- 600 a year: two on each cryopump, for roughing and purge.
- Stands in a 25 mm hole through a 12 mm stainless base plate; the joint is permanent and vacuum-tight.
- Datum: outer face of that plate, on the hole's axis.
- Free end: KF25 face, 40 mm across, 15° clamping back, centring recess 26.2 mm × 2.5 mm.
- The clamp is 16 mm thick, with its middle 2 mm above the KF face. Fingers must get under it.
- Clear bore at least 20 mm.
- Load: atmospheric pressure and the pull of a hose.

The KF25 standard fixes the free end, so the choices are height, bore and root. I turn the stub in one piece from stainless 304 bar.

At 19.5 mm high it leaves 13.5 mm under the clamp, enough for fingers. The bore is 22 mm, which leaves a 3 mm wall in the 28 mm body and a floor in the recess for the centring ring.

The 24.9 mm root goes 12 mm deep, through the whole plate. It holds the stub upright without a jig, and its end comes flush on the vacuum side, where it can be welded. The 28 mm body forms the shoulder that sets the height. The stub is electropolished together with the vessel after welding.

CAD program (CadQuery, mm):

```python
"""KF stub."""

from math import radians, tan
import cadquery as cq

SLIP = 0.1
BASE_T = 12
KF_D = 40
KF_RIM = 3
KF_RECESS = 26.2
KF_DEPTH = 2.5
KF_TUBE = 28
KF_SLOPE = tan(radians(15))
KF_H = 19.5
KF_BORE = 22
KF_HOLE = 25


def revolved(*outline):
    """An outline of (diameter, z) turned about z."""
    return (
        cq.Workplane("XZ")
        .polyline([(d / 2, z) for d, z in outline])
        .close()
        .revolve(360, (0, 0, 0), (0, 1, 0))
    )


back = KF_H - KF_RIM
flange = revolved(
    (0, 0),
    (KF_TUBE, 0),
    (KF_TUBE, back - KF_SLOPE * (KF_D - KF_TUBE) / 2),
    (KF_D, back),
    (KF_D, KF_H),
    (0, KF_H),
)
spigot = cq.Workplane("XY").circle((KF_HOLE - SLIP) / 2).extrude(-BASE_T)

stub = (
    flange.union(spigot)
    .faces(">Z")
    .workplane(origin=(0, 0, KF_H))
    .cboreHole(KF_BORE, KF_RECESS, KF_DEPTH)
)

result = stub
```
